- Eight of these stand between a water tank and its levelling feet. One design must suit the tank's corners and four places further in.
- Tank: the underside of its 6 mm floor is 155 mm above the ground.
- Inner places: the leg sits in the square corner between a tube 100 mm high and a bearer 60 mm high, and is joined to both.
- Foot: an M20 stud on the leg's middle, whose end is 125 mm above the ground. Its pad and hexagon fill the lowest 25 mm, and an 18 mm lock nut goes above them. The foot must adjust by 10 mm up and down.
- Load: water, tank and plate weigh 5.6 + 2.2 + 6.0 = 13.8 t, a mean of 17 kN a leg. The inner ones take about 20 kN, by estimate.
- Wet ground with garnet.
- 480 a year.

Up to 20 kN has to pass from a 6 mm floor into one M20 stud. A solid block does that without ribs: S235 flat bar, 120 x 60 mm, sawn to 120 mm. It is tumbled, welded to the tank and painted with it.

The 120 mm square spreads the load over the floor at 20,000 / 120² = 1.4 N/mm². Its flat sides fit into the corner between tube and bearer, and also line up with the tank's edges at the corners.

At 60 mm high the block matches the bearer, and its underside is 95 mm above the ground, which leaves room to turn foot and lock nut.

The stud enters 30 mm. The thread is 45 mm deep, so the tank can be let down 10 mm with depth to spare. Raised by 10 mm, it still has 20 mm of thread, one diameter. The hole is blind and ends 7.5 mm below the floor plate.

The model, in CadQuery:

```python
"""Tank leg, from the middle of its underside, which is 95 mm above the ground."""

import cadquery as cq

PITCH = 2.5
LEG = 120
LEG_H = 60
LEG_THREAD = 20
LEG_THREAD_L = 45

# A blind thread, with its core hole three pitches deeper.
thread = cq.Workplane("XY").circle(LEG_THREAD / 2).extrude(LEG_THREAD_L)
core = cq.Workplane("XY").circle((LEG_THREAD - PITCH) / 2).extrude(LEG_THREAD_L + 3 * PITCH)

result = (
    cq.Workplane("XY")
    .box(LEG, LEG, LEG_H, centered=(True, True, False))
    .cut(thread)
    .cut(core)
)
```
